This part closes the front of an underwater vehicle's clear fore hull and carries its camera dome. Datum: the plane of the tie rods' front ends, forward positive.
- Hull tube: 130 mm outside, with a 120 mm sealing bore 25 mm deep. Its end lies 0 to 2 mm behind the datum.
- Four 8 mm tie rods end at the datum, at 71 mm radius on the diagonals, each tapped M4.
- Bought dome: flange 124 mm across and 5 mm thick, sealed on its back face. A 3 mm clamp ring, 158 mm across, holds it with four M4 screws at 71 mm radius, midway between the rods. It also has a 6.6 mm hole over each rod for the rod's M4 screw, which has a washer 9 mm across and 3 mm thick under its head.
- A camera support with a 2 mm O-ring slides from behind into a 100 mm bore; the O-ring sits 5 mm ahead of the datum.
- Water at 0.1 MPa, 1.1 kN on the closure.
- It must come off its seals without levering on the tube.
- One a year.

A round closure with sealing faces on both sides suits turning, in 6061 with hard anodising against pool water. The dome's groove and the holes are milled.

The spigot is 119.8 mm across and 24 mm long, with two grooves for 3 mm O-rings. Their roots are 115.2 mm across, which squeezes the cord by 20 %. The spigot is hollowed to 106 mm, leaving 4.6 mm under the grooves.

The flange is 14 mm thick. A 5 mm deep pocket takes the dome's flange flush, so the clamp ring lies flat on both. Under it a groove 1.5 mm deep squeezes a 2 mm cord by 25 %. The 100 mm bore has a 15 degree lead-in for the camera support's O-ring.

The four rod holes are threaded M6, although M4 screws pass through them. Jack screws in these threads bear on the rods' ends and push the ring off its seals. The dome's M4 holes are blind.

CAD program (CadQuery, mm):

```python
"""Bow ring."""

import cadquery as cq

TAP_DRILL = 3.3  # M4
SPIGOT_L, SPIGOT_PLAY = 24, 0.2
GROOVES = (11, 18)  # from the shoulder
GROOVE_W = {3: 4, 2: 2.7}  # by the cord
SQUEEZE = 0.2
LEAD_L, LEAD_R = 3, 0.8  # 15 degree lead-in of a sealing bore
FACE_CORD, FACE_GROOVE_H = 2, 1.5
JACK = 6  # a cap's hole for a rod's screw is tapped this large: a jack screw in it bears on the rod, and draws the cap off its O-rings
FORE_BORE = 120
PLUG_WALL = 7
BOW_D, BOW_T, BOW_BORE = 158, 14, 100
DOME_FLANGE_D = 124
DOME_FLANGE_T = 5
DOME_SEAL_D = 111
FORE_ROD_R = 71
DOME_SEAT_Z = BOW_T - DOME_FLANGE_T
CHAMFER = 0.5


def spigot(bore, cord=3):
    """A plug for that bore, down from its shoulder at z = 0, with its two O-ring grooves and a lead-in."""
    r, root, w = (bore - SPIGOT_PLAY) / 2, bore / 2 - (1 - SQUEEZE) * cord, GROOVE_W[cord] / 2
    points = [(r, 0)]
    for at in GROOVES:
        points += [(r, -at + w), (root, -at + w), (root, -at - w), (r, -at - w)]
    return points + [(r, 2 - SPIGOT_L), (r - 0.7, -SPIGOT_L)]


plug_r = FORE_BORE / 2 - PLUG_WALL
seat_r = DOME_FLANGE_D / 2 + 0.2
outside = [
    *spigot(FORE_BORE)[::-1],
    (BOW_D / 2 - CHAMFER, 0),
    (BOW_D / 2, CHAMFER),
    (BOW_D / 2, BOW_T - CHAMFER),
    (BOW_D / 2 - CHAMFER, BOW_T),
]
inside = [
    (plug_r + CHAMFER, -SPIGOT_L),
    (plug_r, CHAMFER - SPIGOT_L),
    (plug_r, 0),
    (BOW_BORE / 2 + LEAD_R, 0),
    (BOW_BORE / 2, LEAD_L),
    (BOW_BORE / 2, DOME_SEAT_Z - CHAMFER),
    (BOW_BORE / 2 + CHAMFER, DOME_SEAT_Z),
    (seat_r, DOME_SEAT_Z),
    (seat_r, BOW_T - CHAMFER),
    (seat_r + CHAMFER, BOW_T),
]
ring = cq.Workplane("XZ").polyline(outside + inside[::-1]).close().revolve(360, (0, 0), (0, 1))

# the dome's O-ring groove
groove = (
    cq.Workplane("XY", origin=(0, 0, DOME_SEAT_Z))
    .circle((DOME_SEAL_D + GROOVE_W[FACE_CORD]) / 2)
    .circle((DOME_SEAL_D - GROOVE_W[FACE_CORD]) / 2)
    .extrude(-FACE_GROOVE_H)
)

rod_holes = cq.Workplane("XY").polarArray(FORE_ROD_R, 45, 360, 4).circle(JACK / 2).extrude(BOW_T)

# blind M4 threads, with the drill's point
thread, depth = 8.5, 10
dome_hole = (
    cq.Workplane("XZ")
    .polyline([
        (0, 0.2),
        (4 / 2, 0.2),
        (4 / 2, -thread),
        (TAP_DRILL / 2, -thread),
        (TAP_DRILL / 2, -depth),
        (0, -depth - 0.3 * TAP_DRILL),
    ])
    .close()
    .revolve(360, (0, 0), (0, 1))
    .val()
)
dome_holes = (
    cq.Workplane("XY", origin=(0, 0, BOW_T))
    .polarArray(FORE_ROD_R, 0, 360, 4)
    .eachpoint(lambda loc: dome_hole.moved(loc))
)

result = ring.cut(groove).cut(rod_holes).cut(dome_holes)
```
